- One of two plates that hold the shafts of a hand winch; this one also fixes the winch to its mount.
- Datum: the drive shaft's axis; u across, v up.
- Drive shaft: runs in a flanged bush, 18 mm outside, at (0, 0).
- Drum axle: 11.96 mm spigot at (58.8, -90.6). The gears need 108 mm between the two axes, with only 0.24 mm of backlash.
- Three M8 bolts come from the other cheek at (-62, -15), (-45, -135) and (100, 18). They are 160 mm long and end about level with the far face. That face lies on the mount, so there is no room for nuts; 12.5 mm holes in the mount clear any tip that stands out.
- Mount: M8 nuts at (-86, -135), (-86, 52) and (100, 52).
- A drum guard stands on the inner face, with corners at (11, -139) and (107, -139).
- Loads: up to 2.4 kN on the drum axle, 0.5 kN on the bush.
- Dry indoor air; no oil near the brake.
- 300 a year.

The distance between the two bores matters most here, because it sets how the gears mesh. A laser-cut hole isn't good enough for that, and a reamer only follows the hole it finds. So both bores are first milled slightly under size in one clamping, 108 ± 0.05 mm apart, then reamed to 18 and 12 mm.

The plate is 7.9 mm S235. That gives the three bolts a thread about one diameter deep in the plate itself, with no nuts on the face that lies on the mount. It also keeps the pressure under the drum axle low: 2,400 N / (12 x 7.9) = 25 MPa.

The outline is a plain 211 mm square with 8 mm corners, just large enough for the mounting holes and the guard's corners. Two 64 x 88 mm windows take out about 0.7 kg where nothing is fixed. The mounting holes are 9 mm, for clearance. The guard is welded on, and the two are zinc plated together.

The model, in FreeCAD:

```python
"""Front cheek. x is u and y is v; the inner face lies at z = -212, the far face beyond it."""

from math import cos, radians, sin
import FreeCAD as App
import Part
from FreeCAD import Vector

THICK = 7.94
MODULE = 2
PINION_TEETH = 18
GEAR_TEETH = 90
DRUM_ANGLE = -57
CENTRES = MODULE * (PINION_TEETH + GEAR_TEETH) / 2
DRUM_AT = (CENTRES * cos(radians(DRUM_ANGLE)), CENTRES * sin(radians(DRUM_ANGLE)))
FRONT_PLATE_Z = -212
BUSH_D = 18
SPIGOT = 12
WINCH_BOLTS = ((-62, -15), (-45, -135), (100, 18))
WINCH_MOUNTS = ((-86, -135), (-86, 52), (100, 52))


def rounded_plate(x0, y0, x1, y1, radius):
    corner = Vector(x0, y0, FRONT_PLATE_Z - THICK)
    plate = Part.makeBox(x1 - x0, y1 - y0, THICK, corner)
    upright = [
        e for e in plate.Edges
        if abs(e.Vertexes[0].Z - e.Vertexes[1].Z) > THICK / 2
    ]
    return plate.makeFillet(radius, upright)


def hole(at, diameter):
    x, y = at
    return Part.makeCylinder(diameter / 2, THICK, Vector(x, y, FRONT_PLATE_Z - THICK))


windows = [
    rounded_plate(x - 64 / 2, y - 88 / 2, x + 64 / 2, y + 88 / 2, 16)
    for x, y in [(54, -4), (-25, -74)]
]

holes = [hole((0, 0), BUSH_D), hole(DRUM_AT, SPIGOT)]
holes += [hole(at, 8) for at in WINCH_BOLTS]
holes += [hole(at, 9) for at in WINCH_MOUNTS]

cheek = rounded_plate(-97, -148, 114, 63, 8).cut(windows + holes)

result = cheek
Part.show(result)
```
